Design the first intermediate gear of a toy's drive. It turns freely on a fixed 2 mm steel pin and passes the motion on at another 4:1.

Positions along the pin, from the case's inner wall:
- Driver: 9 teeth, shift +0.3, from 0.4 to 3.6 mm, centre distance 11.25 mm.
- Driven: 40 teeth, shift -0.3, from 4.0 to 6.4 mm, centre distance 12.5 mm.
- Room: radius 10.1 mm up to 4.0 mm, then radius 3.9 mm up to the far wall at 7.2 mm.

All teeth are module 0.5, 20 degrees. Running load is 4 mN m at 2,000 rpm, and 14 mN m with the motor stalled. The case is greased and closed, and both end walls are plain plastic. Yearly quantity: 400,000.

The centres give 36 teeth for the wheel and 10 for the pinion. Moulding both as one acetal piece saves a joint and keeps them in line. Acetal slides well on steel and on the case.

The wheel is 2.5 mm wide and the pinion 3.7 mm, so that it spans its mate. Stalled, the pinion's teeth carry 14 / 2.5 = 5.6 N. Over 2.4 mm of contact, with a form factor of 0.25, that is 19 MPa, well within acetal's strength. Profile shifts of -0.3 and +0.3 match the mates and strengthen the small pinion.

The bore has 0.12 mm of play on the pin. Along it the gear has 0.4 mm in all. A ring 3.3 mm across and 0.15 mm high runs against the inner wall, so the scar of the gate on the shoulder behind it never rubs. The wheel's web is recessed by 0.8 mm to even out the plastic.

The model, in CadQuery:

```python
"""First gear. Z runs along the pin, with the case's inner wall at Z = 30.5. Y points up, to the driver."""

import math
import cadquery as cq

LEAST_DRAFT = 0.7
PLAY, RUNNING = 0.2, 0.12       # between mouldings, and round a steel shaft
PIN_D = 2
GEAR_HUB, THRUST_RING = 5.6, (3.3, 0.15)             # a ring on the hub's end runs against the case, and the gate's scar lies behind it
MODULE, BACKLASH, SHIFT = 0.5, 0.12, 0.3
STAGES = (9, 36), (10, 40), (10, 40)                 # teeth of pinion and wheel
CASE_ROOM = 30.5
FIRST_AT = (31.3, 33.8, 37.5)


def tan(degrees):
    return math.tan(math.radians(degrees))


def polar(radius, degrees):
    return radius * math.cos(math.radians(degrees)), radius * math.sin(math.radians(degrees))


def post(d, z0, z1, draft=LEAST_DRAFT):
    """A round post of diameter d at z0, which narrows by the draft toward z1."""
    high = abs(z1 - z0)
    cone = cq.Solid.makeCone(d / 2, d / 2 - tan(draft) * high, high, cq.Vector(0, 0, z0), cq.Vector(0, 0, z1 - z0))
    return cq.Workplane(obj=cone)


def gear_outline(plane, teeth, shift, phase):
    """Involute teeth of 20 degrees, one of them at the angle phase."""
    pitch, pressure = MODULE * teeth / 2, math.radians(20)
    base, root, tip = pitch * math.cos(pressure), pitch + MODULE * (shift - 1.25), pitch + MODULE * (shift + (0.9 if teeth < 12 else 1))
    involute = lambda a: math.tan(a) - a
    half = lambda r: math.degrees((math.pi / 2 + 2 * shift * math.tan(pressure) - BACKLASH / 2 / MODULE) / teeth + involute(pressure) - involute(math.acos(min(base / r, 1))))
    middle = (base + tip) / 2
    outline = plane.moveTo(*polar(base, phase - half(base)))
    for k in range(teeth):
        at = phase + 360 * k / teeth
        following = at + 360 / teeth - half(base)
        outline = (
            outline
            .threePointArc(polar(middle, at - half(middle)), polar(tip, at - half(tip)))
            .lineTo(*polar(tip, at + half(tip)))
            .threePointArc(polar(middle, at + half(middle)), polar(base, at + half(base)))
            .lineTo(*polar(root, at + half(base)))
            .lineTo(*polar(root, following))
        )
        if k < teeth - 1:
            outline = outline.lineTo(*polar(base, following))
    return outline.close()


def toothed(teeth, z0, z1):
    """A wheel has a tooth pointing up, and a pinion a gap pointing down."""
    small = teeth < 12
    plane = cq.Workplane("XY", origin=(0, 0, z0))
    return gear_outline(plane, teeth, SHIFT if small else -SHIFT, -90 + 180 / teeth if small else 90).extrude(z1 - z0)


def gear_recess(teeth, z):
    """The web of a wheel is thinner than its rim."""
    return post(MODULE * teeth - 4.6, z, z + 0.8, 10).cut(post(7, z - 1, z + 1, -10))


def bore(d, z0, z1):
    """A hole with a lead-in at both ends."""
    r, lead = d / 2, 0.25
    return (
        cq.Workplane("XZ")
        .polyline([(0, z0), (r + lead, z0), (r, z0 + lead), (r, z1 - lead), (r + lead, z1), (0, z1)])
        .close()
        .revolve(360, (0, 0), (0, 1))
    )


wheel = STAGES[0][1]
pinion = STAGES[1][0]
at = FIRST_AT

hub = CASE_ROOM + PLAY
thrust_ring = cq.Workplane("XY", origin=(0, 0, hub)).circle(THRUST_RING[0] / 2).extrude(at[0] - hub)

result = (
    toothed(wheel, at[0], at[1])
    .cut(gear_recess(wheel, at[0]))
    .union(toothed(pinion, at[1], at[2]))
    .union(post(GEAR_HUB, at[0], hub + THRUST_RING[1]))
    .union(thrust_ring)
    .cut(bore(PIN_D + RUNNING, hub, at[2]))
)
```
